An adjustable vacuum capacitor has a copper-to-glass seal near its mounting panel, where a knock could let the vacuum go. A guard has to cover it. Stations run from the panel-side end of the seal's glass collar, positive away from the panel.

- The collar is 57.4 mm across and runs from 0 to 4 mm.
- From 0 to -1 mm the bare copper is about 53.8 mm across and only 0.09 to 0.16 mm thick. Cover it, but hardly press on it.
- At 4 mm the glass flares into a bulb 66.7 mm across. A sealed glass tip on the bulb reaches 40.4 mm from the axis.
- The guard goes on last, over the bulb, and stays put without adhesive.
- Nothing may reach further than 45 mm from the axis.
- Ambient is -55 to 125 °C.
- 1,500 are needed a year.

The guard has to pass a 66.7 mm bulb and then grip a 57.4 mm collar, so it must be elastic. Its smallest opening is 53.7 mm, which stretches by 66.7 / 53.7 = 1.24, or 24%, and somewhat more over the glass tip. Silicone takes that easily and stays flexible from -55 to 125 °C.

The main bore is moulded at 56 mm. On the collar it is stretched by 1.4 / 56 = 2.5%, and that grip holds it without adhesive at room temperature. At 125 °C it does not: silicone grows by about 0.03% per °C, so warming from 20 °C takes up 105 x 0.03 = 3%, and the guard can slip toward the panel. The bore must be moulded at 55 mm instead (STRETCH = 2.4): 2.4 / 55 = 4.4%, which leaves over 1% of stretch when hot. The lip's hole, left as it is, would then stand up to about 1.1 mm clear of the copper and still hook behind the collar. The wall is 1.5 mm.

A 1 mm lip at the panel end covers the thin copper. Its hole is moulded 0.1 to 0.2 mm smaller than the copper, but the collar stretches the lip along with the wall, by up to 1.4 mm across. The hole then stands up to about 0.6 mm clear of the copper all round, so the lip shields it without pressing on it. The lip also hooks behind the collar's end and sets the guard's position.

The ring is compression-moulded. The bore is widest at the open end, so the core draws straight out there. The outer edge at the lip end is rounded 0.8 mm.

The part in OpenSCAD (millimetres):

```openscad
// Seal guard. Height 0 is the lip's outer face, at station -1 mm; height runs away from the panel.
// GUARD_AT and SEAM_AT are the guard's two ends, counted from the panel.

$fn = 192;

GUARD_AT = 27.5;
SEAM_AT = 32.5;
END_EDGE = 0.8;
MOUTH_D = 53.6;
SEAL_T = 0.09;
COLLAR_OUT = 1.9;
COLLAR_H = 4;
GUARD_D = 59;
STRETCH = 1.4;

h = SEAM_AT - GUARD_AT;
hole_r = (MOUTH_D + SEAL_T) / 2;
collar_r = (MOUTH_D + 2 * COLLAR_OUT - STRETCH) / 2;

// Half section: x is the radius, y the height.
module section() {
    polygon(concat(
        [[hole_r, 0]],
        // rounded outer edge at the bottom
        [for (a = [-90 : 7.5 : 0])
            [GUARD_D / 2 - END_EDGE + END_EDGE * cos(a),
             END_EDGE + END_EDGE * sin(a)]],
        [[GUARD_D / 2, h],
         [collar_r, h],
         [collar_r, h - COLLAR_H],
         [hole_r, h - COLLAR_H]]
    ));
}

rotate_extrude() section();
```
